At the right rear of the robot a gap is left between deck, side cover and hood. Fill it with one cover that carries on the lines of all three.

x runs outwards from the robot's middle, y rearwards from the drive axle, z up from the floor. The deck's edge is at x 281, its top at z 292. The side cover's face is at x 306 at that height and leans out 1.5 degrees going down to z 66. It ends at y 244. Just outside its line stands an upright, as far back as y 296; the upright's sill runs on to y 327 and x 421, with its top at z 80. The hood's notch ends at x 423.5 and y 470. The hood's front stands at y 326.5 at its lower edge, z 66, leans 3 degrees and turns with a 115 mm radius into a top at z 288.

Fixing points: a bracket at z 276.7 with M5 threads at (293, 418) and (293, 452), and an upright stay, rear face at y 248, with an M5 thread at x 296, z 110.

It carries only itself, and is hosed down. 50 a year.

Two leaning surfaces meet here, one flat and one curved, and screws come in from two directions. A mould for that is hard to justify at 50 a year, so the guard is laser sintered in PA12 and painted.

It is a 3 mm shell, open below. An inner strip lies level with the deck and runs down the side like the side cover. From it a curved part reaches out to x 422, with the hood's lean and radius but set back 1.5 mm at the front; on top it is level with the hood. Gaps of 1 to 2 mm remain to deck and hood, and 5 mm to the side cover, with the stay in between. Along the hood a lip 10 mm wide and 2 mm high thickens the free edges to 5 mm. It stands 0.5 mm proud of the hood in front and 2 mm on top, and stops at z 82 to clear the sill.

Two 16 mm bosses reach down to the bracket, so the long screws clamp solid plastic and don't pull the skin in. A 5 mm tab at the foot takes the third screw. All three holes are 6 mm, which leaves room to line the guard up.

CAD program (OpenSCAD, mm):

```openscad
// Right rear guard. It is drawn with x outwards and mirrored at the end, so in the result outwards is -x.

$fn = 360;
eps = 0.1;

SKIN = 3;  // mean wall of the formed covers
HOOD_WALL = 3.3;  // mean wall of the sintered covers
DRAFT = 1.5;  // degrees, on the formed covers
HEM_Z = 66;  // lower edge of the covers
DECK_Z = 292;  // top of the deck
DECK_X = 306;
CORNER_R = 9;
SILL_Z = 80;
BEAD_H = 2;  // height and width of the raised lip where the guard meets the hood
BEAD_W = 10;
REAR_GUARD_X = 422;
REAR_GUARD_Y = [328, 468];
REAR_DECK_X = 281;
HOOD_Y = [326, 818];
HOOD_Z = 288;
HOOD_FRONT_R = 115;
HOOD_REAR_R = 110;
HOOD_DRAFT = 3;
TUBE = 25;
PLATE = 8;
POST_Y = [-107.5, 232.5];
STAY_Y = POST_Y[1] + TUBE / 2;
STAY_T = 3;
UNDER_HOOD = HOOD_Z - HOOD_WALL;
BRACKET_Z = UNDER_HOOD - PLATE;
GUARD_SCREWS = [[293, 418], [293, 452]];
GUARD_FOOT = [296, 110];  // x and z of the screw that ties a rear guard to its stay
GUARD_TAB = 5;

inner = REAR_DECK_X + 1;
front = STAY_Y + STAY_T + 1;
rear = REAR_GUARD_Y[1];
sunk = REAR_GUARD_Y[0] - HOOD_Y[0];

function unit(v) = v / norm(v);

// Arc of radius r in the corner at p, between its neighbours a and b
function corner(a, p, b, r) =
    let (
        u = unit(a - p),
        v = unit(b - p),
        half = acos(u * v) / 2,
        centre = p + unit(u + v) * r / sin(half),
        start = p + u * r / tan(half) - centre,
        from = atan2(start[1], start[0]),
        turn = (u[0] * v[1] - u[1] * v[0] < 0 ? 1 : -1) * (180 - 2 * half),
        n = ceil($fn * abs(turn) / 360)
    )
    [for (i = [0 : n]) centre + r * [cos(from + turn * i / n), sin(from + turn * i / n)]];

function xy(p) = [p[0], p[1]];

// A polygon; a third number rounds that corner.
module outline(points) {
    n = len(points);
    polygon([
        for (i = [0 : n - 1])
            let (p = points[i])
            each len(p) > 2
                ? corner(xy(points[(i + n - 1) % n]), xy(p), xy(points[(i + 1) % n]), p[2])
                : [p]
    ]);
}

// Extrudes a sketch in y and z
module along_x(lo, hi) {
    translate([lo, 0, 0]) rotate([90, 0, 90]) linear_extrude(hi - lo) children();
}

// Extrudes a sketch in x and z
module along_y(lo, hi) {
    translate([0, hi, 0]) rotate([90, 0, 0]) linear_extrude(hi - lo) children();
}

// A box between pairs of coordinates
module block(x, y, z) {
    translate([x[0], y[0], z[0]]) cube([x[1] - x[0], y[1] - y[0], z[1] - z[0]]);
}

module rods(d, points, lo, hi) {
    for (p = points) translate([p[0], p[1], lo]) cylinder(d = d, h = hi - lo);
}

module hood_side(inset) {
    y0 = HOOD_Y[0] + inset;
    y1 = HOOD_Y[1] - inset;
    top = HOOD_Z - inset;
    low = HEM_Z - inset;
    lean = tan(HOOD_DRAFT) * (top - HEM_Z);
    flare = tan(HOOD_DRAFT) * (low - HEM_Z);
    translate([sunk, 0])
        outline([
            [y0 + flare, low],
            [y0 + lean, top, HOOD_FRONT_R - inset],
            [y1 - lean, top, HOOD_REAR_R - inset],
            [y1 - flare, low]
        ]);
}

module deck_side(inset) {
    x = DECK_X - inset;
    top = DECK_Z - inset;
    low = HEM_Z - inset;
    lean = tan(DRAFT) * (DECK_Z - HEM_Z) * (top - low) / (top - HEM_Z);
    outline([
        [inner - inset, low],
        [x + lean, low],
        [x, top, CORNER_R - inset],
        [inner - inset, top]
    ]);
}

// Deck and hood together; the inset one runs out through the open sides
module cover(inset) {
    along_y(front - inset, rear + inset) deck_side(inset);
    along_x(inner - inset, REAR_GUARD_X + inset) hood_side(inset);
}

module bead() {
    difference() {
        along_x(DECK_X - SKIN, REAR_GUARD_X) hood_side(-BEAD_H);
        block([0, REAR_GUARD_X - BEAD_W], [0, rear - BEAD_W], [-400, 400]);
        block([-500, 500], [-900, 900], [-SILL_Z - 2, SILL_Z + 2]);
    }
}

module shell() {
    intersection() {
        difference() {
            union() {
                bead();
                cover(0);
            }
            cover(SKIN);
        }
        linear_extrude(400)
            outline([[inner, front], [REAR_GUARD_X, front], [REAR_GUARD_X, rear, 8], [inner, rear]]);
    }
}

module left_rear_guard() {
    x = GUARD_FOOT[0];
    z = GUARD_FOOT[1];
    difference() {
        union() {
            shell();
            rods(16, GUARD_SCREWS, BRACKET_Z, DECK_Z - 2);
            block([x - 9, DECK_X + 3], [front - 1, front - 1 + GUARD_TAB], [z - 25, z + 25]);
        }
        rods(6, GUARD_SCREWS, BRACKET_Z - eps, DECK_Z + eps);
        along_y(front - 1 - eps, front + GUARD_TAB) translate(GUARD_FOOT) circle(d = 6);
    }
}

mirror([1, 0, 0]) left_rear_guard();
```
